This part closes the rear of a truck's gear pump and contains its tipping valve. Millimetres from the front joint face, midway between gears; y up, z rearward.

- 47 bearings for 35 journals at x ±25.4, 26.5 deep; ring seals behind. Drain the drive shaft's end (x −25.4).
- M16 studs on a 90.4 square; 8 dowels at (29.5, ±49).
- Gear chambers, 30 wide: suction y −35, delivery y 24.
- 24.98 spool at y 95.3. Galleries at z 20–35 (bypass), 41–54 (delivery), 61–83 (ram), 90–100 (return); edges from 41 to 90 time the oil.
- Rear: 1 1/4 NPT inlet, y −35; 1 NPT ram and return ports; M36x2 relief cartridge, y 33, 22 nose sealing at z 61; bracket, M6 at (±27.5, 78.3).
- Front: air cylinder, 5/16-18 at (±26, 95.3±16.5), 45.5 collar.
- 220 bar, 80 °C oil, road salt.
- Vise: 150. Yearly: 3,000.

Four galleries must cross one spool bore, so the part is sand cast with cores and then machined. GJL-300 iron also gives the spool a hard-wearing bore, honed to 25 mm for 0.02 mm of play.

The five timing edges are cored 1.5 mm short and cut back from the bore with 31 mm grooves. Core shift of up to 1.5 mm then can't change when the ram opens.

The ram and return ports lie 49 mm either side of the spool. With 9 mm of iron outside their threads, the head is 2 × (49 + 25.5) = 149 mm wide and goes in the vise.

Between the stud nuts the body narrows to 56 mm, because the 31 mm nut seats reach in to x = 29.7. The bearing seats leave 50.8 − 46.97 = 3.8 mm of iron between them.

A 6 mm drilling drains the drive shaft's end to suction. Undrained, 22 MPa × π/4 × 35² = 21 kN would push the shaft forward.

The part in CadQuery (millimetres):

```python
"""Valve housing."""

import cadquery as cq
from math import radians, tan

DRAFT = 1.1
LEAN = tan(radians(DRAFT))
CAST_R = 2.5
STOCK = 4
EDGE = 0.5
SKIN_EDGE = 0.3  # the break where a machined face meets the cast skin
CORD_W = 3.3
SLIDING_DEPTH = 2.2
CENTRES = 50.8
DRIVE_X, IDLER_X = -CENTRES / 2, CENTRES / 2
GEARS = [(DRIVE_X, 0), (IDLER_X, 0)]
BEARING_SEAT = 46.97
BEARING_L = 30
BEARING_OUT = 3.5
RING_L = 6
SEAT_DEPTH, CLEAR_D, CLEAR_DEPTH = BEARING_L - BEARING_OUT + RING_L, 38, 36
OUTLINE = [(74.8, 0, 70), (73.3, 15, 22), (62.5, 29, 14), (61.4, 63, 16.5), (27, 58.5, 30), (0, 62, 80)]
STUD_PITCH = 90.4
STUD_HOLE = 16.5
STUDS = [(a * STUD_PITCH / 2, b * STUD_PITCH / 2) for a, b in ((1, 1), (-1, 1), (-1, -1), (1, -1))]
DOWEL_SLIP = 8.02
DOWEL_DEPTH = 13
DOWEL_X = 29.5
DOWEL_Y = 49
REAR_DOWELS = [(DOWEL_X, DOWEL_Y), (DOWEL_X, -DOWEL_Y)]
PORT_X = 49
VALVE_L, SPOOL_Y, HEAD_R, STEP_X, STEP_R, WEB_X, COLUMN_W, AXIS_H = 112, 95.3, 25.5, 37, 12, 52, 56, 63.5
NUT_Z, NUT_SEAT, BULGE_Z, BULGE_H = 33, 31, 46, 42
INLET_Y, INLET_D, OUTLET_Y, OUTLET_D = -35, 30, 33, 26
NPT_1 = (32.9, 2.209, 30.05)
NPT_1_14 = (41.65, 2.209, 38.8)
PORT_THREAD, PORT_DEPTH, PASSAGE_D, BLEED_X, BLEED_D = 19, 23, 24, -15, 6
SLEEVE_D, SLEEVE_Z = 36, 60  # seat in the inlet for a sleeve that shuts the window from the sump, fitted when the return port has its own line to the tank
AIR_TAP, BRACKET_TAP, TAP_ROOM, BREAK_IN = 15.5, 12.5, 3, 4
BYPASS, DELIVERY, WORK, RETURN, SUMP, WINDOW, LEG = (20, 35), (41, 54), (61, 83), (90, 100), (68, 95), (68, 85), (60, 88)  # galleries
GALLERY_D, ARM_W, DELIVERY_W, SUMP_W, SUMP_Y, RETURN_Y = 36, 22, 34, 42, (12, 68), 56
LEG_PATH = [(0, 50, 3), (-21, 50, 3), (-21, 67, 10), (-32, 78, 10), (-54, 83, 6), (-54, 102, 6), (-28, 102, 6), (-25.5, 85, 15), (-9.5, 69, 15), (0, 68, 3)]
CONTROL_D, CONTROL_STOCK, CONTROL_EDGES = 31, 1.5, [(DELIVERY[0], 1), (DELIVERY[1], -1), (WORK[0], 1), (WORK[1], -1), (RETURN[0], 1)]
SPOOL_BORE = 25
CUP_SEAT = 45.5
CUP_PILOT = 1.5
GLAND_D, GLAND_Z = SPOOL_BORE + 2 * SLIDING_DEPTH, (CUP_PILOT, 104)  # the front O-ring goes in after the spool, and the air cylinder's 45.5 collar keeps it
BRACKET_SCREW = (6, 1, 5)
BRACKET_SCREWS = [(27.5, -17), (-27.5, -17)]
RELIEF_M = 36
NOSE_BORE = 22
RELIEF_GLAND = 37.8
RELIEF_GLAND_L = 4.2
LEAD_INS = [(NOSE_BORE, SUMP[0], 1.8), (RELIEF_GLAND, VALVE_L, 0.8)]  # in the housing, for the O-rings: bore, mouth, depth
AIR_SCREW = (7.94, 1.411, 6.6)
AIR_SCREWS = [(a * 26, b * 16.5) for a, b in ((1, 1), (-1, 1), (-1, -1), (1, -1))]


def rounded(corners):
    """A face from its corners (x, y, radius)."""
    sketch = cq.Sketch().face(cq.Wire.makePolygon([cq.Vector(x, y) for x, y, _ in corners], close=True))
    for x, y, r in corners:
        if r:
            sketch = sketch.vertices(cq.selectors.NearestToPointSelector((x, y, 0))).fillet(r).reset()
    return sketch


def doubled(half):
    return half + [(-x, y, r) for x, y, r in half[::-1] if x]


def mirrored(quarter):
    """A face from the corners of its first quarter."""
    half = doubled(quarter)
    return rounded(half + [(x, -y, r) for x, y, r in half[::-1] if y])


def rod(d, start, end, places):
    return cq.Workplane(origin=(0, 0, start)).pushPoints(places).circle(d / 2).extrude(end - start)


def lead_in(d, z, way, places):
    """Breaks the mouth of a bore that goes from z along way."""
    cone = cq.Solid.makeCone(d / 2 + 2 * EDGE, d / 2, 2 * EDGE, cq.Vector(0, 0, z - way * EDGE), cq.Vector(0, 0, way))
    return cq.Workplane().pushPoints(places).eachpoint(lambda place: cone.moved(place))


def outlines(part, *stations):
    """The outer edges of the machined faces that lie at these Z."""
    return [e for f in part.faces("|Z").vals() if any(abs(f.Center().z - z) < 1e-3 for z in stations) for e in f.outerWire().Edges()]


def slab(face, front, back, across, radius=CAST_R):
    """A cast block between two stations. Its ends lean away from the parting, as drawn on the plane across, and are rounded."""
    leaning = (
        cq.Workplane(across)
        .polyline([(0, front), (100, front + 100 * LEAN), (100, back - 100 * LEAN), (0, back), (-100, back - 100 * LEAN), (-100, front + 100 * LEAN)])
        .close()
        .extrude(200, both=True)
    )
    block = cq.Workplane(origin=(0, 0, front)).placeSketch(face).extrude(back - front).intersect(leaning)
    if radius:
        ends = [e for f in block.faces().vals() if abs(f.normalAt().z) > 0.9 for e in f.Edges()]
        block = block.newObject([e for e in ends if sum(e.isSame(other) for other in ends) == 1]).fillet(radius)
    return block


def valve_housing_casting():
    """Parted upright, through spool, relief valve and inlet."""
    def head(x, side, r):
        return x, SPOOL_Y + side * (HEAD_R + (PORT_X + HEAD_R - abs(x)) * LEAN), r

    wide, column = PORT_X + HEAD_R, COLUMN_W / 2
    lobe = [head(wide, -1, HEAD_R - 0.5), head(wide, 1, HEAD_R - 0.5)]
    rear = doubled([(0, -AXIS_H, 30), (column, column * LEAN - AXIS_H, column - 2), head(column, -1, 6), *lobe, head(0, 1, 100)])
    front = [head(STEP_X, -1, 1), head(STEP_X, 1, STEP_R), head(0, 1, 100), *[(-x, y, r) for x, y, r in lobe[::-1]], head(0, -1, 100)]
    plate = mirrored(OUTLINE[:3] + [(OUTLINE[3][0], AXIS_H - 2.5, OUTLINE[3][2]), (0, AXIS_H - 1, 100)])
    foot = (
        plate.polygon([(-WEB_X, 50), (STEP_X, 50), (STEP_X, SPOOL_Y), (-WEB_X, SPOOL_Y), (-WEB_X, 50)])
        .clean()
        .vertices()
        .filter(lambda v: 55 < v.Y < 65 and abs(v.X - STEP_X) < 0.01)
        .fillet(4)
        .reset()
    )
    bulge = slab(mirrored(OUTLINE[:2] + [(*OUTLINE[2][:2], 5)]), NUT_Z - 15, BULGE_Z + 1.5, "XZ").intersect(
        cq.Workplane("YZ")
        .placeSketch(rounded(doubled([(BULGE_H / 2 + 12, NUT_Z - 10, 0), (BULGE_H / 2, BULGE_Z + 2.5, 6)])))
        .extrude(80, both=True, taper=DRAFT * 1.2)
    )

    def inner_corner(edge):
        """Where the web meets the head and the plate, and the bulge meets the plate."""
        x, y, z = edge.Center().toTuple()
        web = abs(x + WEB_X) < 0.01 and y < SPOOL_Y
        nuts = abs(x) > STEP_X and abs(y) < 30 and NUT_Z + 1 < z < NUT_Z + 3
        return edge.Length() > column and (web or nuts)

    return (
        slab(rounded(rear), NUT_Z, VALVE_L + STOCK, "XZ")
        .union(slab(rounded(front), -STOCK, BULGE_Z, "XZ", 0))
        .union(slab(foot, -STOCK, NUT_Z + 3, "XZ", 0))
        .union(bulge)
        .edges()
        .filter(inner_corner)
        .fillet(3)
    )


def valve_housing_core():
    """Suction passage, delivery passage and the four galleries that cross the spool."""
    r, arm, sump = GALLERY_D / 2, ARM_W / 2, SUMP_W / 2
    top, low = SPOOL_Y + r, SPOOL_Y - r

    def sideways(way):
        return [(-way * r, low, r - 2), (-way * r, top, r - 2), (way * 8, top, 12), (way * r, SPOOL_Y + arm, 6), (way * (PORT_X + 5), SPOOL_Y + arm - 1, 8),
                (way * (PORT_X + 5), SPOOL_Y - arm + 1, 8), (way * r, SPOOL_Y - arm, 6), (way * 8, low, 12)]

    def downward(bottom, half, corner):
        return doubled([(half, bottom, corner), (half, low - 8, 8), (r, low + 4, 8), (r, top, r - 1)])

    return (
        rod(SPOOL_BORE - 5, -30, VALVE_L + 30, [(0, SPOOL_Y)])
        .union(rod(INLET_D, -30, VALVE_L + 30, [(0, INLET_Y)]))
        .union(rod(OUTLET_D, -30, DELIVERY[0] + BREAK_IN, [(0, OUTLET_Y)]))
        .union(slab(rounded(sideways(-1)), *BYPASS, "XZ"))
        .union(slab(rounded(downward(OUTLET_Y - DELIVERY_W / 2, DELIVERY_W / 2, 16)), DELIVERY[0] + CONTROL_STOCK, DELIVERY[1] - CONTROL_STOCK, "XZ"))
        .union(slab(rounded(sideways(1)), WORK[0] + CONTROL_STOCK, WORK[1] - CONTROL_STOCK, "XZ"))
        .union(slab(rounded(downward(RETURN_Y, r - 3, 8)), RETURN[0] + CONTROL_STOCK, RETURN[1], "XZ"))
        # The sump lies round the relief cartridge; a leg joins it to the return port and the bypass, a window to the inlet
        .union(slab(rounded(doubled([(sump, y, 12) for y in SUMP_Y])), SUMP[0] + 1, SUMP[1], "XZ"))
        .union(slab(rounded(LEG_PATH), *LEG, "XZ"))
        .union(slab(rounded(doubled([(sump + 0.5, INLET_Y - sump, sump - 1), (sump + 0.5, OUTLET_Y + sump, 12)])), *WINDOW, "XZ"))
    )


spool, inlet, relief, ports = [(0, SPOOL_Y)], [(0, INLET_Y)], [(0, OUTLET_Y)], [(PORT_X, SPOOL_Y), (-PORT_X, SPOOL_Y)]
housing = (
    valve_housing_casting()
    .cut(valve_housing_core())
    .intersect(cq.Workplane().box(400, 400, VALVE_L, centered=(True, True, False)))
)
housing = housing.newObject(outlines(housing, 0, VALVE_L)).chamfer(SKIN_EDGE)

bores = (
    rod(BEARING_SEAT, 0, SEAT_DEPTH, GEARS)
    .union(lead_in(BEARING_SEAT, 0, 1, GEARS))
    .union(rod(CLEAR_D, 0, CLEAR_DEPTH, GEARS))
    # Only the drive gear's pocket is drained: the idler has the same pressure on both ends
    .union(rod(BLEED_D, 0, SUMP[0] + BREAK_IN, [(BLEED_X, 0)]))
    .union(rod(STUD_HOLE, 0, NUT_Z, STUDS))
    .union(rod(DOWEL_SLIP, 0, DOWEL_DEPTH, REAR_DOWELS))
    .union(rod(NUT_SEAT, NUT_Z, VALVE_L, STUDS))
    .union(rod(SPOOL_BORE, 0, VALVE_L, spool))
    .union(rod(CUP_SEAT, 0, CUP_PILOT, spool))
    .union(lead_in(GLAND_D, CUP_PILOT, 1, spool))
)
for z in GLAND_Z:
    bores = bores.union(rod(GLAND_D, z, z + CORD_W, spool))
for z, way in CONTROL_EDGES:
    bores = bores.union(rod(CONTROL_D, z, z + way * CORD_W, spool))
for d, depth in ((AIR_SCREW[0], AIR_TAP), (AIR_SCREW[2], AIR_TAP + TAP_ROOM)):
    bores = bores.union(rod(d, 0, depth, [(x, SPOOL_Y + y) for x, y in AIR_SCREWS]))
for d, depth in ((BRACKET_SCREW[0], BRACKET_TAP), (BRACKET_SCREW[2], BRACKET_TAP + TAP_ROOM)):
    bores = bores.union(rod(d, VALVE_L, VALVE_L - depth, [(x, SPOOL_Y + y) for x, y in BRACKET_SCREWS]))
# Inlet 1 1/4 NPT; ram port and return port 1 NPT
for (d, _, drill), places in ((NPT_1_14, inlet), (NPT_1, ports)):
    bores = (
        bores.union(rod(d, VALVE_L, VALVE_L - PORT_THREAD, places))
        .union(rod(drill, VALVE_L, VALVE_L - PORT_DEPTH, places))
        .union(lead_in(d, VALVE_L, -1, places))
    )
bores = (
    bores.union(rod(SLEEVE_D, VALVE_L, SLEEVE_Z, inlet))
    .union(rod(PASSAGE_D, VALVE_L, WORK[0] + BREAK_IN, ports[:1]))
    .union(rod(PASSAGE_D, VALVE_L, BYPASS[0] + BREAK_IN, ports[1:]))
    .union(rod(RELIEF_GLAND, VALVE_L, VALVE_L - RELIEF_GLAND_L, relief))
    .union(rod(RELIEF_M, VALVE_L, SUMP[1] - 2, relief))
    .union(rod(NOSE_BORE, VALVE_L, DELIVERY[1] - BREAK_IN, relief))
)
for d, z, lead in LEAD_INS:
    bores = bores.union(cq.Solid.makeCone(d / 2, d / 2 + 2 * lead * tan(radians(30)), 2 * lead, cq.Vector(0, OUTLET_Y, z - lead)))

result = housing.cut(bores)
```
